The ends of a cargo bed are closed by panels that one person lifts off by hand. Each panel is a welded frame of 20 mm square tube, and this part fills it.

- Frame: 820 × 370 mm outside, so the opening is 780 × 330 mm.
- The part lies on the frame's load side. Only 1.7 mm is free between the frame and the bed's end.
- On a 15° bank a 660 kg load may lean on it with up to 1.7 kN.
- Fruit, soil and firewood rub against it, often wet.
- Two per machine, 400 a year.

With 1.7 mm to spare, the sheet can be 1.2 mm thick and still leave 0.5 mm of play at the bed's end. In DC01 it weighs 2.7 kg, which suits a panel that is lifted by hand.

As a flat plate, 1.2 mm would be too thin for 1.7 kN over the opening. So all four edges are stitched to the frame, and the sheet carries the load by pulling on them. It will bow a little, which does no harm here. The load also presses it onto the tubes instead of tearing at the welds.

The size is 806 × 356 mm. That overlaps each tube by 13 mm and leaves 7 mm of tube showing, a ledge for the stitch welds inside the frame's outline. The sheet is laser cut, with 1 mm corners, and has no folds or holes. It is painted together with the frame.

The part in FreeCAD (millimetres):

```python
"""Panel sheet."""

import FreeCAD as App
import Part
from FreeCAD import Vector

SKIN_T = 1.2
BED_W = 780  # width of the bed's floor
EDGE_T = 20
SIDE_DROP = 7
PANEL_H = 370
PANEL_W = BED_W + 2 * EDGE_T
length = PANEL_W - 2 * SIDE_DROP
width = PANEL_H - 2 * SIDE_DROP
thickness = SKIN_T
corner = 1

plate = Part.makeBox(length, width, thickness, Vector(-length / 2, -width / 2, 0))
upright = [e for e in plate.Edges if abs(e.BoundBox.ZLength - thickness) < 0.01]
plate = plate.makeFillet(corner, upright)

result = plate
Part.show(result)
```
